Six thin wires, 0.9 to 1.2 mm thick, share a shallow case with three turning gears in a fire monitor's spray actuator, and this piece, one per monitor and 300 a year, keeps them apart. The gears stand in a row at 0, 22 and 44 mm; measured down from the lid, their 16 mm hubs begin at 0.5 mm and their 24 mm teeth at 9 mm, and the first and last have a set screw at 4.5 mm that is tightened from one side with the guard in place. The case's pocket is a slot 25.4 mm wide round the row, opened to 34 mm diameter at the last gear, with an 11 mm square recess centred 11.5 mm beside the first, opposite the set screws, on a line that leans 4° from square toward the last gear, and turned with that line, and a 4.5 mm screw hole cutting its edge at 11 mm along and 13.3 mm beside the row, on the recess's side. The lid is open over the end gears: 19 mm wide at the first, closed by a bearing 3 mm up, and 22.1 mm wide at the last, closed by the motor 3.5 mm up.

The wires need a floor over the teeth and a fence round the hubs, so the guard is just those two, hung from the lid.

The floor is 0.8 mm thick and stays 0.7 mm above the teeth, which leaves 7.5 mm under the lid for the wires. It follows the pocket's outline 0.4 mm inside it, recess included, so no wire slips past the edge, and it is scalloped where the screw passes.

A 1 mm wall rises from the floor to the lid round a 17.2 mm wide slot, 0.6 mm clear of the hubs. The gears' hubs can be pushed up into that slot once the guard is glued to the lid; the teeth stay below the floor. Two 5 mm holes in the wall let a key reach the set screws.

At the last gear the lid's opening reaches 1.45 mm beyond the wall and is 3.5 mm high, so a wall that ended level with the lid's underside would let a wire climb over onto the turning hub. The wall therefore rises 3 mm higher wherever it lies within 10.5 mm of that gear's axis, which leaves 0.5 mm under the motor, and 0.55 mm to the opening's edge where the higher part ends, both less than a wire's thickness.

PA12 printed from powder suits the odd outline and thin walls, does not conduct, and needs no mould at 300 a year.

The model, in CadQuery:

```python
"""Wire guard. Hangs under the lid: a floor over the teeth and a wall round the hubs. The wires are laid on it before the case goes on.
The lid's underside is at z = 24 and the first gear's axis at x = 0, y = 60; from there the row runs at 176 degrees from +x."""

import math
import cadquery as cq

ROD_Y = 60
CASE_TOP = 24
CASE_END_D = 40
GEAR_MODULE = 1
GEAR_TEETH = 22
GEAR_Z = 7
GEAR_SCREW_Z = 12.5
TRAIN_TURN = 176
ROD_AT, IDLER_AT, PINION_AT = [(k * GEAR_MODULE * GEAR_TEETH * math.cos(math.radians(TRAIN_TURN)), ROD_Y + k * GEAR_MODULE * GEAR_TEETH * math.sin(math.radians(TRAIN_TURN))) for k in range(3)]
TIE_AT = [(-10, 74), (10, 74)]
REED_AT = [(-3.2, 74.5), (3.2, 74.5)]
GUARD_Z, GUARD_T, GUARD_SLOT, GUARD_WALL = 15.7, 0.8, 17.2, 1  # parts the wires from the gears
GUARD_RISE, GUARD_RISE_R = 3, 10.5  # the wall enters the lid's 22.1 opening at the last gear, and ends 0.5 under the motor
CLEAR = {3: 3.4, 4: 4.5, 5: 5.5, 6: 6.6, 8: 8.4}


def polar(r, angle, centre=(0, 0)):
    return centre[0] + r * math.cos(math.radians(angle)), centre[1] + r * math.sin(math.radians(angle))


def train_slot(width, z, height):
    length = 2 * GEAR_MODULE * GEAR_TEETH + width
    return cq.Workplane("XY", origin=(*IDLER_AT, z)).slot2D(length, width, TRAIN_TURN).extrude(height)


def case_pocket(z, height):
    plane = cq.Workplane("XY", origin=(0, 0, z))
    end = plane.center(*PINION_AT).circle(CASE_END_D / 2 - 3).extrude(height)
    reed_way = (
        cq.Workplane("XY", origin=(0, REED_AT[0][1] - 3, z))
        .rect(11, 11)
        .extrude(height)
        .edges("|Z")
        .fillet(3.2)
    )  # way down from the reed switches
    return train_slot(GEAR_MODULE * (GEAR_TEETH + 2) + 1.4, z, height).union(end).union(reed_way)


KEY_TURN = TRAIN_TURN + 90  # the gears' set screws face across the train

guard = (
    case_pocket(GUARD_Z, GUARD_T)
    .faces(">Z")
    .wires()
    .toPending()
    .offset2D(-0.4)
    .extrude(-GUARD_T, combine=False)
)
ties = (
    cq.Workplane("XY", origin=(0, 0, GUARD_Z - 1))
    .pushPoints(TIE_AT)
    .circle(CLEAR[4] / 2 + 0.2)
    .extrude(GUARD_T + 2)
)
guard = (
    guard.cut(ties)
    .union(train_slot(GUARD_SLOT + 2 * GUARD_WALL, GUARD_Z, CASE_TOP - GUARD_Z))
    .cut(train_slot(GUARD_SLOT, GUARD_Z, CASE_TOP - GUARD_Z))
)

# the higher wall round the last gear
rise = (
    train_slot(GUARD_SLOT + 2 * GUARD_WALL, CASE_TOP, GUARD_RISE)
    .cut(train_slot(GUARD_SLOT, CASE_TOP, GUARD_RISE))
    .intersect(cq.Workplane("XY", origin=(*PINION_AT, CASE_TOP)).circle(GUARD_RISE_R).extrude(GUARD_RISE))
)
guard = guard.union(rise)

for at in (ROD_AT, PINION_AT):
    across = cq.Plane(origin=(*at, GEAR_Z + GEAR_SCREW_Z), xDir=(0, 0, 1), normal=(*polar(1, KEY_TURN), 0))
    guard = guard.cut(cq.Workplane(across).circle(5 / 2).extrude(GUARD_SLOT))  # for the set screws

result = guard
```
